One lamination of a servo motor's stator core, which is 128 mm long.

- Datum: shaft axis. Three phases, eight poles, 100 Hz at rated speed, about 0.8 T in the air gap.
- Housing: its seat for the core is 164.92 across, fitted hot.
- Rotor: 98 across, turning inside. Its own laminations are 90.1 across and needed in the same number.
- Winding: 36 coils in two layers, so each slot holds 70 wires of 0.95 mm and a 0.25 mm liner. The wires are fed in from the bore.
- Two 5 mm pins in the housing lock the core at x = ±7, with their tips at y = -78.5. They may meet the core at any height.
- A jig blade just under 3 mm wide guides the stack at +y.
- The finished stack is welded along its back.
- Torque: up to 70 N m.
- 744,000 a year.

At 744,000 a year the sheet is stamped in a progressive die, from 0.5 mm M400-50A, thin enough for 100 Hz. The bore of 100 leaves 1 mm of air round the rotor, and the rotor's lamination comes out of the middle of the same blank.

The 36 teeth are parallel, 4.6 wide. Each gathers 8.7 mm of bore, so 0.8 T in the gap becomes 0.8 x 8.7 / (4.6 x 0.97) = 1.6 T. The pear-shaped slots between them have about 123 mm², for 50 mm² of bare copper. Their 2.4 mm mouths pass the wires and keep cogging low.

Behind the slots lies a 9.8 mm yoke. The two pin grooves are 4.5 deep, each behind a tooth, and leave 6.4 mm. Every sheet has them, so the pins fit at any height and one die serves the whole stack. Six small notches take the weld seams inside the round outline, and one at +y runs on the blade.

The model, in build123d:

```python
"""Stator sheet."""

import math
from build123d import *

PIN_D = 5
PIN_X = 7
PIN_GROOVE = 4.5
PLATE_Z = 205
SHEET_T = 0.5
STATOR_D, STATOR_BORE = 165, 100
SLOTS, TOOTH_W, SLOT_FROM, SLOT_TO, MOUTH_W = 36, 4.6, 54, 69, 2.4  # from and to: the centres of a slot's round ends
WELDS, WELD_NOTCH_R, INDEX_W, INDEX_H = 6, 2, 3, 1.2


def polar(radius, degrees):
    return radius * math.cos(math.radians(degrees)), radius * math.sin(math.radians(degrees))


CORE_PINS = [(side * PIN_X, PLATE_Z) for side in (1, -1)]
HALF_PITCH = 180 / SLOTS
TAPER = math.sin(math.radians(HALF_PITCH))


def slot_half(radius):
    """Half a slot's width between parallel-sided teeth."""
    return radius * TAPER - TOOTH_W / 2


def pear(inset=0):
    with BuildSketch() as sketch:
        ends = [(r, slot_half(r) - inset) for r in (SLOT_FROM, SLOT_TO)]
        for r, half in ends:
            with Locations((r, 0)):
                Circle(half)
        side = [(r + polar(half, 90 + HALF_PITCH)[0], polar(half, 90 + HALF_PITCH)[1]) for r, half in ends]
        Polygon(*[(x, -y) for x, y in side], *reversed(side), align=None)
    return sketch.sketch


def stator_slot():
    with BuildSketch() as slot:
        add(pear())
        with Locations((STATOR_BORE / 2 + 1, 0)):
            Rectangle(4, MOUTH_W)
    return slot.sketch


with BuildPart() as sheet:
    with BuildSketch():
        Circle(STATOR_D / 2)
        with PolarLocations(STATOR_D / 2, WELDS, start_angle=HALF_PITCH):  # the welds lie in these, behind a tooth
            Circle(WELD_NOTCH_R, mode=Mode.SUBTRACT)
        with Locations((0, STATOR_D / 2)):  # runs on the blade of the stacking and shrinking jigs
            RectangleRounded(INDEX_W, 2 * INDEX_H, 0.3, mode=Mode.SUBTRACT)
        with Locations(*[(x, -STATOR_D / 2) for x, _ in CORE_PINS]):  # grooves for the pins, each behind a tooth
            RectangleRounded(PIN_D, 2 * PIN_GROOVE, 0.3, mode=Mode.SUBTRACT)
        Circle(STATOR_BORE / 2, mode=Mode.SUBTRACT)
        with PolarLocations(0, SLOTS):
            add(stator_slot(), mode=Mode.SUBTRACT)
    extrude(amount=SHEET_T)

result = sheet.part
```
